Design the wheel that takes the motor's motion onto an intermediate shaft.
- Mating pinion: 15 teeth, module 0.4, 20° pressure angle, shifted +0.5, on an axis 10.2 mm away. Reduction 2.4:1.
- Shaft: ground seat of 4.52 mm, with a shoulder in front (datum). The wheel goes on from the rear.
- The pinion covers from 0.5 mm ahead of the shoulder to 4.5 mm behind it.
- A fixed bush face lies 4.5 mm behind the shoulder.
- Surrounding room: 15.4 mm diameter at its tightest.
- Torque: 0.27 Nm at peak, both ways. Speed: up to 4,000 rpm.
- Greased, closed gearbox. 5,000 a year.

A 2.4:1 reduction from 15 teeth needs 36. The centres are exactly 0.4 × 51 / 2 = 10.2 mm, so the pinion's +0.5 shift is matched by -0.5 here.

- Tips come to 14.8 mm, which leaves 0.3 mm all round in the room.
- A 4 mm width leaves 0.5 mm to the bush face, and the pinion covers all of it.
- 42CrMo4 is turned from bar, hobbed and hardened. The bore is ground last, so it stays true after hardening.
- The 4.5 mm bore has 0.02 mm of press, about 410 MPa. Over 3.7 mm of length it grips 410 × π × 4.5 × 3.7 × 0.12 × 2.25 = 5.8 Nm against 0.27 Nm, so no key is needed.
- A 0.3 mm chamfer on the leading side starts it on the shaft.

The model, in build123d:

```python
"""Layshaft wheel; z = 0 at its rear face, the shaft's shoulder at z = 4."""

from math import acos, cos, pi, radians, sin, tan
from build123d import *

LEAD_IN = 0.3
MODULE = 0.4
WHEEL_TEETH = 36
SHIFT, BACKLASH, PRESSURE_ANGLE = 0.5, 0.03, 20  # the mating pinion is shifted out, this wheel in
WHEEL_W = 4
WHEEL_BORE = 4.5


def half_section(*corners):
    """The section of a round piece, from corners (diameter, z)."""
    with BuildSketch(Plane.XZ) as section:
        Polygon(*[(d / 2, z) for d, z in corners], align=None)
    return section.sketch


def round_body(*steps):
    """A solid about z through steps (diameter, z): a boss, a core, a drilled and chamfered hole."""
    ends = [(0, z) for d, z in (steps[-1], steps[0]) if d]
    with BuildPart() as body:
        revolve(half_section(*steps, *ends), Axis.Z)
    return body.part


def seat(d, mouth, end, lead_in=LEAD_IN):
    """A bore from mouth to end, with its lead-in chamfer."""
    way = 1 if end > mouth else -1
    return round_body((d + 2 * lead_in, mouth), (d, mouth + way * lead_in), (d, end))


def tip_diameter(teeth, shift):
    return MODULE * (teeth + 2 + 2 * shift)


def gear_outline(teeth, shift, z):
    """Involute spur teeth, one of them on +x."""
    alpha = radians(PRESSURE_ANGLE)
    pitch = MODULE * teeth / 2
    base, tip, root = pitch * cos(alpha), tip_diameter(teeth, shift) / 2, pitch - MODULE * (1.25 - shift)
    thickness = MODULE * (pi / 2 + 2 * shift * tan(alpha)) - BACKLASH

    def flank(r, tooth, side):
        roll = acos(min(base / r, 1))
        angle = 2 * pi * tooth / teeth + side * (thickness / (2 * pitch) + tan(alpha) - alpha - tan(roll) + roll)
        return r * cos(angle), r * sin(angle)

    foot = max(base, root)
    radii = [foot + (tip - foot) * share for share in (0, 0.15, 0.4, 0.7, 1)]
    with BuildSketch(Plane.XY.offset(z)) as outline:
        with BuildLine():
            for k in range(teeth):
                for side in (-1, 1):
                    Spline([flank(r, k, side) for r in radii])
                    if root < base:
                        Line(flank(root, k, side), flank(base, k, side))
                RadiusArc(flank(tip, k, -1), flank(tip, k, 1), -tip)
                RadiusArc(flank(root, k, 1), flank(root, k + 1, -1), -root)
        make_face()
    return outline.sketch


with BuildPart() as wheel:
    extrude(gear_outline(WHEEL_TEETH, -SHIFT, 0), WHEEL_W)
    add(seat(WHEEL_BORE, WHEEL_W, 0), mode=Mode.SUBTRACT)

result = wheel.part
```
